Toothed wheels on a knob's shaft wind the flat cotton wick of an oil lantern up and down. Three of them sit on each shaft, so we need 600,000 a year.

The shaft is soft steel wire, 2 mm in diameter, and can be pinched beside each wheel after the wheels are on. Each wheel must then turn with it. From the shaft's axis, the wick's near face is 4 mm away; the wick is 2 mm thick. The wheel reaches it through a slot 1.2 mm wide, and must run free in it. The burner's floor is 5.7 mm from the axis.

One turn of the knob should move the wick 20 to 30 mm. The teeth must grip cotton soaked in kerosene without cutting it. Finger torque only.

I stamp the wheel from 0.6 mm DC01 strip, which leaves 0.3 mm a side in the slot. At 600,000 a year a compound die pays: it cuts teeth and bore in one stroke, so they stay concentric. Tumbling takes off the burr, and tin protects the steel.

The tips are at a radius of 5 mm. They press 1 mm into the wick, half its thickness, and clear the floor by 0.7 mm. Between the teeth the radius is about 3.8 mm, just short of the wick's face, so the teeth can sink in fully. Twelve teeth stand about 2 mm apart there, and tips rounded to 0.3 mm grip the cotton without cutting it. One turn moves the wick 2π × 4 = 25 mm.

The bore is 2.1 mm with a keyway 2.8 mm long and 1 mm wide across it. When the wire is pinched, it swells into the keyway and drives the wheel.

CAD program (CadQuery, mm):

```python
"""Star wheel."""

import math

import cadquery as cq

strip = 0.6
play = 0.1  # on the diameter, round the wire
wheel_r = 5
wheel_root_r = 3.7
wheel_teeth = 12
shaft_d = 2
keyway = (2.8, 1)


def wheel_bore():
    shaft = cq.Workplane("XY").circle((shaft_d + play) / 2).extrude(strip)
    key = cq.Workplane("XY").slot2D(*keyway).extrude(strip)
    return shaft.union(key)


points = []
for k in range(2 * wheel_teeth):
    r = wheel_root_r if k % 2 else wheel_r + strip / 2
    a = math.pi * k / wheel_teeth
    points.append((r * math.cos(a), r * math.sin(a)))

wheel = (
    cq.Workplane("XY")
    .polyline(points)
    .close()
    .extrude(strip)
    .edges("|Z")
    .fillet(strip / 2)
    .cut(wheel_bore())
)

result = wheel
```
